Please design the outer cover for the suspension of a tracked robot. It keeps stones and brush out of the springs and arms, and carries no working load. Places are (x forward, z up from the ground), in mm.

It stands on three supports whose ends lie in one plane:
- posts of 24 mm diameter, threaded M8, at (-189, 201) and (-196, 162)
- a 44 mm boss at (181, 179), with four M5 screws on a 15 mm radius: ahead, above, behind and below; they also clamp the frame plate behind the boss, which carries load

These pass through its plane, so keep 10 mm clear of them:
- a chain case of 58 mm radius round (-276, 196), reaching aft
- a roller's axle end with its nut, 21 mm across corners, at (-93, 319); a socket must fit over it
- wheel axle ends with the same nuts at (295.5, 85) and (403, 205.5), which swing up 16 degrees about the boss; the second also gives way 16 mm aft

Stay above z = 95, and inside the track's upper run, which lies 1 mm inside the cover's plane and can wander into it: its inner face runs from (415, 277) over the roller at z = 358 down to (-489, 187). Outdoors, hosed down. We build 400 a year.

A cover without working load can be one flat sheet: 4 mm 6061 aluminium, laser cut and powder coated. A 44 mm circle round (181, 179) stays bare on both faces, since coating there would creep and slacken the screws that also hold the frame plate. All its shape is in the outline, which costs nothing extra on a laser.

The edge follows what passes through its plane. At the rear a hollow of 73 mm radius leaves at least 10 mm round the chain case. On top a notch of 55 mm radius leaves room for a socket on the roller's nut. At the front, hollows of 119 and 90 mm radius face the two wheel axles, with room for their swing.

The lower edge runs at z = 132, with a short tongue down to 106. The upper edge stays at least 25 mm inside the track. Corners are rounded to 3 mm.

Two 9 mm holes take the posts' M8 bolts, and four 5.5 mm holes the M5 screws in the boss. The longest free end stands 128 mm ahead of the boss's middle, and with no working load it needs no fold.

The model, in CadQuery:

```python
"""Side plate. X points forward and Y up, as the brief's x and z; Z is the thickness."""

import cadquery as cq

CLEAR = {3: 3.4, 4: 4.5, 5: 5.5, 6: 6.6, 8: 9, 10: 11, 12: 13}  # clearance holes
SKIRT_T = 4
BOGIE_X = -49.5
CARRIER = (181, 179)
DIAMOND_R = 15
SKIRT_POSTS, SKIRT_Z, ROLLER_NOTCH = [(-189, 201), (-196, 162)], 132, (-85, 326, -55)

plate = (
    cq.Workplane("XY")
    .moveTo(-237, 140)
    .lineTo(-237, SKIRT_Z)
    .lineTo(BOGIE_X - 31, SKIRT_Z)
    .lineTo(BOGIE_X - 11, 106)
    .lineTo(BOGIE_X + 11, 106)
    .lineTo(BOGIE_X + 31, SKIRT_Z)
    .lineTo(199, SKIRT_Z)
    .radiusArc((296, 202), 119)
    .radiusArc((309, 255), 90)
    .lineTo(304, 263)
    .lineTo(-36, 308)
    .radiusArc((-137, 307), -ROLLER_NOTCH[2])
    .lineTo(-231, 272)
    .lineTo(-233, 257)
    .radiusArc((-237, 140), 73)
    .close()
    .extrude(SKIRT_T)
    .edges("|Z")
    .fillet(3)
)
plate = (
    plate.faces(">Z")
    .workplane(origin=(0, 0, 0))
    .pushPoints(SKIRT_POSTS)
    .hole(CLEAR[8])
)
plate = (
    plate.faces(">Z")
    .workplane(origin=(*CARRIER, 0))
    .polarArray(DIAMOND_R, 0, 360, 4)
    .hole(CLEAR[5])
)

result = plate
```
